Each of a robot's three wrist joints needs a T-shaped housing: the drive in the barrel, the previous link in the branch. That makes 1,800 a year.

The origin is where the axes cross; the output faces −z, the branch +x. Outside diameter: Ø98, flush with its neighbours.

- Drive: Ø90, seated against a face at z = −20.5 by twelve M3 screws on a Ø84 circle and a Ø3 pin on the side away from the branch. Its motor, Ø74, reaches on to z = 16.5.
- Output: a lip seal Ø92 × 4 in the mouth. The next link turns at z = −57; leave 1 mm.
- Branch: takes a Ø81.94 spigot, 10 mm deep, its face at x = 61, with sixteen radial M3 threads 5 mm in and a Ø3 dowel at radius 37.75, on the −z side, midway between two threads. A cover ring needs a Ø94 seat over them. Wires pass through.
- Lid: the edge rises by 21° towards the branch, 39.5 mm high on the axis. Four M3 screws at radius 41; the lid's feet stand at z = 50 (±45°) and 25 (±135°).

Peak torque is 107 Nm. Wet halls.

A hollow T at 1,800 a year is a casting. The branch is Ø89 inside but narrows to Ø69 behind the spigot, so a solid steel core could not come out. I use gravity die casting in A356 round a sand core, then turn, mill and drill the seats and paint the outside.

The barrel's wall is 4 mm. Peak torque as bending gives about 4 MPa in the plain barrel, so strength leaves a wide margin. Fillets between barrel and branch grow from 5 mm at the crotch to 17 mm at the sides.

The drive bolts to an inner ring 11 mm thick. It is cored to Ø76, which clears the motor by 1 mm and leaves 2.5 mm of metal beside the threads.

The branch rim is 6 mm thick, enough to sink the M3 heads, and its Ø94 outside leaves a 2 mm step for the cover ring. Four cast bosses carry the lid's feet. The two at ±135° reach down to z = 13 and are cast in to radius 37.5. Left so, they would clear the motor by only 0.5 mm, and a sand core can sit that far off. A boring bar therefore reaches in from the mouth, through the ring, and bores these two to Ø76 up to z = 17.5, which gives them the ring's 1 mm. The mouth ends at z = −56, bored to Ø92 for the seal.

CAD program (build123d, mm):

```python
"""Small housing."""

import math
from dataclasses import dataclass
from functools import cache
from types import SimpleNamespace
from build123d import *

WRIST_OFFSET = 128
LEAD = 0.5  # lead-in chamfer
STOCK = 1.5  # machining stock on castings
PITCH = {3: 0.5, 4: 0.7, 5: 0.8, 6: 1, 12: 1, 20: 1.5}
CLEARANCE = {3: 3.4, 4: 4.5, 5: 5.5, 6: 6.6}
SUNK_HEAD, SUNK_BELOW = 2.24, 0.3  # ISO 10642 head over thread diameter; how far it lies under the surface
STEP = 2  # depth of the seat of a band or ring
RIM_GAP = 1  # between a housing's mouth and the rim that turns before it
SEAM_ANGLE = 21
BLEND_SUNK = 0.2  # the blends of a T run out this far under its skin
BEARING_W = 7
LID_RECESS = 1.5
ENCODER_H = 5.5
ENCODER_GAP = 0.5
READER_T = 1.5
BOARD_T = 1.6
HEAT_PLATE_T = 5
PAD_T = 0.5
GEAR_SCREWS = 12
ROTOR_SEAL_W, WAVE_GAP = 4, 2.2  # the lip seal on the rotor's end; from the output flange to the wave generator
BUS_PLUG = (4, 10.5, 7)


@dataclass(frozen=True)
class Coupling:
    """A spigot in a rim, with a dowel in its face, an O-ring behind its chamfer and radial screws under a band"""
    dia: float
    spigot: float
    play: float
    bore: float
    length: float
    screw: int
    screw_length: int
    count: int
    pin: int
    pin_length: int
    cord: float

    @property
    def seat(self): return self.dia - 2 * STEP
    @property
    def chamfer(self): return 1.4 * self.cord  # squeezes the O-ring by 18%
    @property
    def pin_at(self): return Pos((self.spigot + self.bore) / 4, 0, 0)


SMALL_RIM = Coupling(dia=98, spigot=82, play=0.06, bore=69, length=10, screw=3, screw_length=12, count=16, pin=3, pin_length=8, cord=1)
NECK = 10  # length of the shoulder behind a rim


@dataclass(frozen=True)
class Rear:
    """What stands behind the motor"""
    name: str
    tube: tuple  # cable tube: outside, bore
    tube_bearing: tuple  # bore, outside
    shaft_bore: float
    wave_seat: float
    rotor_seal: float  # outside
    wave_clip: tuple  # DIN 471: groove diameter, thickness
    bearing: tuple  # both of the rotor's: bore, outside
    bearing_clip: tuple  # DIN 472: groove diameter, thickness
    magnet_seat: float
    brake_seat: float
    encoder_seat: float
    key: tuple  # width and height, length, depth in the shaft
    wall: float
    brake: tuple  # diameter, height, screw circle
    brake_watts: int
    screw: int
    brake_screw_length: int
    post_r: float
    posts: tuple  # under the heat plate and over the board: length, stud, across flats
    board_d: float
    bridge: float  # half width of the three-phase bridge on the board
    way: float  # hole in board and cable plate
    waist: float  # half width of the cable plate at its middle
    harness_plug: tuple  # thick, wide, high; its free half passes the cable tube, after the bus plug
    poles: tuple  # its two pins: distance from the middle, hole
    harness_amps: tuple  # lasting, peak
    power_wire: float
    motor_plug: tuple
    window_plug_x: float
    tube_plug_x: float
    phase_wire: float
    phase_pitch: float
    amps: int  # peak phase current

    @property
    def clip_land(self): return 3 * (self.bearing_clip[0] - self.bearing[1]) / 2  # DIN 472: three groove depths stand behind the groove
    @property
    def wire_pitch(self): return self.power_wire + 0.2
    @property
    def plug_row(self): return self.harness_plug[1] + 1 + BUS_PLUG[1]  # harness plug and bus plug stand in a row along y
    @property
    def harness_plug_y(self): return (self.plug_row - self.harness_plug[1]) / 2
    @property
    def bus_plug_y(self): return (BUS_PLUG[1] - self.plug_row) / 2


WRIST = Rear("Wrist", tube=(16, 12), tube_bearing=(15, 21), shaft_bore=17, wave_seat=24, rotor_seal=32, wave_clip=(22.9, 1.2), bearing=(25, 37), bearing_clip=(39, 1.5),
             magnet_seat=30, brake_seat=24, encoder_seat=22, key=(3, 8, 1.8), wall=6, brake=(54, 15, 47), brake_watts=6, screw=3, brake_screw_length=20,
             post_r=31, posts=((30, 6, 5.5), (10, 12, 5.5)), board_d=73, bridge=17, way=15, waist=11, harness_plug=(5.2, 10.2, 9), poles=(2.5, 2), harness_amps=(20, 40), power_wire=2.4,
             motor_plug=(5, 12, 9), window_plug_x=24, tube_plug_x=-16, phase_wire=1.8, phase_pitch=3.8, amps=15)


@dataclass(frozen=True)
class Size:
    """One size of joint. Its origin is where the branch's axis (+x) meets the joint's; the cover is at +z, the output at -z."""
    name: str
    rim: Coupling
    rear: Rear
    wall: float
    face: float  # from the origin to the output flange's face
    branch: float  # from the origin to the branch's shoulder
    seam: float  # height of the slanted seam on the axis
    blend: tuple  # radius at the crotch, at the sides
    ring: tuple  # the blue ring: from the output flange's face, width
    crown: tuple  # the cover's top: height on the axis, tilt
    near_edge: tuple  # the cover's round edge over the branch: width, height
    far_edge: tuple
    cover_wall: float
    cover_screw: int
    cover_circle: float
    cover_screws: tuple  # on each side: angle, height of the head's seat, length
    gear: int
    ratio: int
    spline: tuple  # circular spline: outside, thickness, screw circle
    cross_roller: tuple  # width, track diameter, outer screw circle
    brim: float
    gear_screw: int
    gear_screw_lengths: tuple  # outer ring, inner ring
    recess: float
    web: float
    seal: tuple  # outside, width
    flange_t: float
    shoulder_ring: float
    stator: tuple  # outside, bore, stack, end turns
    sleeve: float
    motor_nm: tuple
    brake: tuple  # its name, Nm
    torque: tuple
    speed: int
    grams: tuple  # flexspline, circular spline, wave generator, inner ring, outer ring, stator, magnet ring

    @property
    def radius(self): return self.rim.dia / 2
    @property
    def gear_d(self): return self.rim.dia - 2 * self.wall
    @property
    def pitch_d(self): return self.gear * 2.54
    @property
    def z_mouth(self): return -self.face + self.rim.length + RIM_GAP
    @property
    def z_spline(self): return -self.face + self.recess + self.web
    @property
    def z_roller(self): return self.z_spline + self.spline[1]
    @property
    def z_brim(self): return self.z_roller + self.cross_roller[0]
    @property
    def z_lid(self): return self.z_brim + self.brim
    @property
    def z_carrier(self): return self.z_lid + self.flange_t
    @property
    def z_shoulder(self): return self.z_carrier + self.flange_t
    @property
    def z_front(self): return self.z_carrier - LID_RECESS - self.rear.clip_land - self.rear.bearing_clip[1] - BEARING_W  # the locating bearing
    @property
    def z_seal(self): return self.z_spline - ROTOR_SEAL_W
    @property
    def z_wave(self): return self.z_spline + WAVE_GAP
    @property
    def z_stack(self): return self.z_carrier + 2 + self.stator[3]
    @property
    def z_floor(self): return self.z_stack + self.stator[2] + self.stator[3] + 2
    @property
    def z_back(self): return self.z_floor + self.rear.wall
    @property
    def z_motor_ring(self): return self.z_back + self.rear.brake[1] + ENCODER_GAP
    @property
    def z_output_ring(self): return self.z_motor_ring + ENCODER_H + READER_T + 2 * ENCODER_GAP
    @property
    def z_heat_plate(self): return self.z_back + self.rear.posts[0][0]
    @property
    def z_board(self): return self.z_heat_plate + HEAT_PLATE_T + PAD_T
    @property
    def z_plate(self): return self.z_board + BOARD_T + self.rear.posts[1][0]


SMALL = Size("Small", SMALL_RIM, WRIST, wall=4, face=67, branch=WRIST_OFFSET - 67, seam=39.5, blend=(5, 17), ring=(2.5, 5.5),
             crown=(76.5, 3.5), near_edge=(8, 9), far_edge=(12, 15), cover_wall=2, cover_screw=3, cover_circle=41, cover_screws=((45, 69, 25), (135, 64, 45)),
             gear=20, ratio=100, spline=(70, 8.5, 62), cross_roller=(17, 74, 84), brim=3, gear_screw=3, gear_screw_lengths=(35, 20), recess=7.5, web=4.5, seal=(92, 4),
             flange_t=3, shoulder_ring=11, stator=(68, 40, 18, 6), sleeve=74, motor_nm=(0.8, 1.5), brake=("Wrist", 1), torque=(60, 107), speed=210, grams=(65, 110, 100, 160, 260, 330, 62))
GEAR_PIN = 3
GEAR_PIN_DEPTH = 7
PIN_ROOM = 1
ON_END = (Align.CENTER, Align.CENTER, Align.MIN)
TO_X = Rot(0, 90, 0)  # lays z along x


def turn(angle): return Rot(0, 0, angle)


def up(z): return Pos(0, 0, z)


def cos(angle): return math.cos(math.radians(angle))


def sin(angle): return math.sin(math.radians(angle))


def circle_of(diameter, count, z, start=0, down=False):
    """Places on a screw circle; their z points out of the work."""
    return [turn(start + 360 * i / count) * Pos(diameter / 2, 0, z) * Rot(180 * down, 0, 0) for i in range(count)]


def radial(c, radius):
    """Places of a coupling's radial screws."""
    return [turn(360 * (i + 0.5) / c.count) * Pos(radius, 0, c.length / 2) * TO_X for i in range(c.count)]


def section(points):
    """Half the section of a round piece, from (diameter, z); a third number chamfers that corner, a negative one rounds it."""
    with BuildSketch() as sketch:
        with BuildLine():
            Polyline(*[(p[0] / 2, p[1]) for p in points], close=True)
        make_face()
        for d, z, size in [p for p in points if len(p) == 3]:
            corner = sketch.vertices().sort_by_distance((d / 2, z, 0))[0]
            chamfer(corner, size) if size > 0 else fillet(corner, -size)
    return Plane.XZ * sketch.sketch


def turned(points):
    with BuildPart() as piece:
        revolve(section(points), Axis.Z)
    return piece.part


def holes(places, d, depth, kind="plain", through=False, past=1):
    """A group of like holes: plain, tap, ream, or sink for a countersunk screw of that size. past: how far the drill goes beyond the reamer."""
    return SimpleNamespace(places=places, d=d, depth=depth, kind=kind, through=through, past=past)


def pilot(h):
    """Diameter and depth of the drill that goes first."""
    if h.kind == "tap":
        return h.d - PITCH[h.d], h.depth + 2 * PITCH[h.d]
    if h.kind == "ream":
        return h.d - 0.2, h.depth + h.past
    return (CLEARANCE[h.d] if h.kind == "sink" else h.d), h.depth


def sink_d(screw): return SUNK_HEAD * screw + 2 * SUNK_BELOW


def drill(*groups):
    """Cuts groups of holes in the piece that is being built."""
    for h in groups:
        d, depth = pilot(h)
        if h.kind == "sink":
            mouth = [(d, (d - sink_d(h.d)) / 2), (sink_d(h.d) + 0.4, 0.2), (0, 0.2)]
        else:
            mouth = [(d, -h.depth)] * (depth > h.depth) + [(h.d, -h.depth)] * (d < h.d) + [(h.d, 0.1), (0, 0.1)]
        cutter = turned([(0, -depth), (d, -depth), *mouth])
        add([place * cutter for place in h.places], mode=Mode.SUBTRACT)


def rim_holes(c, at=Location()):
    return [holes([at * p for p in radial(c, c.seat / 2)], c.screw, (c.seat - c.spigot) / 2 + 1, "sink", through=True),
            holes([at * c.pin_at], c.pin, c.pin_length / 2 + 0.5, "ream", past=0)]


def rim_outline(c, z=0):
    """From the outer edge of a rim's end in to its shoulder's bore."""
    return [(c.seat, z + c.length, LEAD), (c.spigot, z + c.length, LEAD), (c.spigot, z), (c.bore, z)]


def cast_rim(c):
    """The stub that a rim is machined from."""
    return turned([(0, -1), (c.dia - 1, -1), (c.dia - 1, c.length + STOCK), (0, c.length + STOCK)])


def rim_core(c, room):
    """The core behind and through a cast rim."""
    slope = (room - c.bore) / 2
    return [(room, -NECK - slope), (c.bore, -NECK), (c.bore, STOCK), (c.spigot - 2 * STOCK, STOCK), (c.spigot - 2 * STOCK, c.length + STOCK), (0, c.length + STOCK)]


def rim_cut(c):
    """What machining takes from a cast rim."""
    return turned([(c.dia + 2, 0), (c.seat, 0), *rim_outline(c)[:3], (0, 0), (0, c.length + 3), (c.dia + 2, c.length + 3)])


def branch_at(j): return Pos(j.branch, 0, 0) * TO_X


def seam_plane(j, above=0): return Plane(up(j.seam) * Rot(0, -SEAM_ANGLE, 0)).offset(above)


def cover_screws(j):
    """Each cover screw: its angle, the height of its head's seat and of the boss under it, its length."""
    return [(side * angle, seat, seat - length + 2 * j.cover_screw, length) for angle, seat, length in j.cover_screws for side in (1, -1)]


def boss_places(j): return [turn(angle) * Pos(j.cover_circle, 0, top) for angle, _, top, _ in cover_screws(j)]


def spot_face_d(j): return 2 * j.cover_screw + 4


def gear_screw_places(j, z, down=True): return circle_of(j.cross_roller[2], GEAR_SCREWS, z, 180 / GEAR_SCREWS, down)


def gear_pin_place(j, z, down=True): return circle_of(j.cross_roller[2], 1, z, 180, down)


def blend(j, side):
    """The fillet between barrel and branch: tight at the crotch, wide at the sides."""
    crotch, flank = j.blend
    with BuildPart() as piece:
        for angle in range(-88, 89, 8):
            corner = (j.radius - BLEND_SUNK) * cos(angle)
            r = (crotch + (flank - crotch) * sin(angle) ** 2) * (0.8 if abs(angle) > 80 else 1)
            root = corner - min(2, corner / 2)
            with BuildSketch(Plane.XZ.offset((j.radius - BLEND_SUNK) * sin(angle))):
                with BuildLine():
                    RadiusArc((corner + r, side * corner), (corner, side * (corner + r)), side * r)
                    Polyline((corner, side * (corner + r)), (root, side * root), (corner + r, side * corner))
                make_face()
        loft()
    return piece.part


@cache
def housing_skin(j):
    """The outside of the casting, with stock on its three ends."""
    with BuildPart() as piece:
        with Locations(up(j.z_mouth - STOCK) * turn(180)):
            Cylinder(j.radius, 3 * j.radius, align=ON_END)
        with Locations(TO_X):
            Cylinder(j.radius, j.branch, align=ON_END)
        add(blend(j, 1))
        add(blend(j, -1))
        add(branch_at(j) * cast_rim(j.rim))
        split(bisect_by=seam_plane(j, STOCK), keep=Keep.BOTTOM)
    return piece.part


@cache
def housing_core(j):
    """The room in the casting. It leaves a ring for the reducer's screws and a boss for each cover screw"""
    front, room = j.gear_d - 2 * STOCK, j.gear_d - 1
    ring_end = j.z_shoulder + j.shoulder_ring
    seat_ring = [(front, j.z_lid), (j.rim.dia - 2, j.z_lid), (j.rim.dia - 2, ring_end), (j.sleeve + 2, ring_end, -2), (j.sleeve + 2, j.z_shoulder - STOCK), (front, j.z_shoulder - STOCK)]
    boss = spot_face_d(j) - 3
    with BuildPart() as piece:
        revolve(section([(0, j.z_mouth - STOCK), (front, j.z_mouth - STOCK), (front, j.z_shoulder), (j.gear_d, j.z_shoulder), (j.gear_d, 2 * j.radius), (0, 2 * j.radius)]).rotate(Axis.Z, 180), Axis.Z)
        add(branch_at(j) * turned([(0, -j.branch), (room, -j.branch), *rim_core(j.rim, room)]))
        add(turned(seat_ring), mode=Mode.SUBTRACT)
        for place in boss_places(j):
            with BuildSketch(Plane(place).offset(STOCK)):
                SlotCenterPoint((boss / 2, 0), (0, 0), boss)
            extrude(amount=-(STOCK + 4 * j.cover_screw), mode=Mode.SUBTRACT)
        split(bisect_by=seam_plane(j, STOCK), keep=Keep.BOTTOM)
    return piece.part


def housing_bore(j):
    """The seats of lip seal, reducer and motor carrier, from the mouth inward."""
    z_seal = j.z_mouth + LEAD + j.seal[1]
    return [(j.seal[0], j.z_mouth, LEAD), (j.seal[0], z_seal), (j.gear_d, z_seal, LEAD), (j.gear_d, j.z_shoulder)]


def housing_holes(j):
    return [*rim_holes(j.rim, branch_at(j)),
            holes(gear_screw_places(j, j.z_shoulder), j.gear_screw, j.shoulder_ring, "tap", through=True),
            holes(gear_pin_place(j, j.z_shoulder), GEAR_PIN, GEAR_PIN_DEPTH + PIN_ROOM, "ream", past=0),
            holes(boss_places(j), j.cover_screw, 2.5 * j.cover_screw, "tap")]


j = SMALL

with BuildPart() as piece:
    add(housing_skin(j))
    add(housing_core(j), mode=Mode.SUBTRACT)
    mouth = [(0, j.z_mouth - 3), (j.rim.dia + 2, j.z_mouth - 3), (j.rim.dia + 2, j.z_mouth), *housing_bore(j), (0, j.z_shoulder)]
    revolve(section(mouth).rotate(Axis.Z, 180), Axis.Z, mode=Mode.SUBTRACT)
    with Locations(up(j.z_floor)):  # bores the rear bosses 1 mm clear of the motor, and 1 mm past its end
        Cylinder(j.sleeve / 2 + 1, j.z_back + 1 - j.z_floor, align=ON_END, mode=Mode.SUBTRACT)
    add(branch_at(j) * rim_cut(j.rim), mode=Mode.SUBTRACT)
    split(bisect_by=seam_plane(j), keep=Keep.BOTTOM)
    with Locations(*boss_places(j)):
        Cylinder(spot_face_d(j) / 2, j.radius / 2, align=ON_END, mode=Mode.SUBTRACT)
    drill(*housing_holes(j))

result = piece.part
```
